- Arm of a hand crank with which the operator ties trial knots. Turning the spindle takes up to 0.4 N m, besides friction. The hand should never need more than 20 N.
- Datum: the spindle's axis, at the shoulder of the hub that carries the arm. The hub has a knurled nose, 10.08 mm thick and 5 mm long, beyond the shoulder, and is 14.5 mm thick for 9 mm behind it.
- At the other end a turning grip, 44 mm long, is held by a pin with an M5 thread.
- More than 12 mm from the axis, a speed knob and a fuse holder reach to 6 mm behind the shoulder. Nearer the axis, the cover ends 14 mm behind it.
- Touched by hand every day.
- 300 needed each year.

A 20 mm arm would use up the whole 20 N on the 0.4 N m alone. At 44 mm the hand needs 0.4 / 0.044 = 9 N, and 11 N is left for friction.

The arm is a flat bar, 4 mm thick, that tapers from 14.5 mm width at the hub to 12 mm at the grip. It passes 6 mm in front of knob and fuse holder. The weakest place is beside the 10 mm bore: 20 N at the grip's end, along the arm, gives 20 x 46 / 11.6 = 79 MPa. The thickness gives the grip's pin nearly 3 mm of engaged thread, besides its relief.

The hub's knurl is pressed into the bore, and alone turns the hub. A lug that reaches 8 mm back under the hub would do no work, as the hub is round there, and would take 12 mm stock in place of 4 mm.

Without a lug, the arm needs no milling: its outline is laser-cut from 4 mm sheet of S235, and only the bore and the M5 hole are machined. The 79 MPa is a third of that steel's yield point of 235 MPa. Sharp edges won't do for a part that is touched every day: the outer ones are rounded by 0.5 mm before plating. The plating is nickel, which protects the steel from damp hands.

CAD program (FreeCAD, mm):

```python
"""Crank arm."""

import FreeCAD as App
import Part
from FreeCAD import Vector
from math import acos, atan2, cos, degrees, dist, radians, sin

CRANK_R = 44
CRANK_ARM_T = 4
CRANK_SEAT = 10
X = Vector(1, 0, 0)


def polar(r, angle, about=(0, 0)):
    return Vector(0, about[0] + r * cos(radians(angle)), about[1] + r * sin(radians(angle)))


def heading(a, b):
    return degrees(atan2(b[1] - a[1], b[0] - a[0]))


def web(a, b):
    """A lever's outline: two bosses (y, z, radius), joined by their tangents."""
    way, flank = heading(a, b), degrees(acos((a[2] - b[2]) / dist(a[:2], b[:2])))
    ends = [polar(a[2], way + flank, a), polar(a[2], way - flank, a), polar(b[2], way - flank, b), polar(b[2], way + flank, b)]
    edges = [
        Part.Arc(ends[0], polar(-a[2], way, a), ends[1]).toShape(),
        Part.LineSegment(ends[1], ends[2]).toShape(),
        Part.Arc(ends[2], polar(b[2], way, b), ends[3]).toShape(),
        Part.LineSegment(ends[3], ends[0]).toShape(),
    ]
    return Part.Face(Part.Wire(edges))


def make_crank_arm():
    arm = web((0, 0, 7.25), (0, -CRANK_R, 6)).extrude(X * CRANK_ARM_T)
    arm = arm.makeFillet(0.5, [e for e in arm.Edges if e.BoundBox.XLength < 1])  # the outer edges, for the hand
    seat = Part.makeCylinder(CRANK_SEAT / 2, CRANK_ARM_T + 2, Vector(-1, 0, 0), X)
    pin = Part.makeCylinder(5 / 2, CRANK_ARM_T + 2, Vector(-1, 0, -CRANK_R), X)
    return arm.cut([seat, pin])


result = make_crank_arm()
Part.show(result)
```
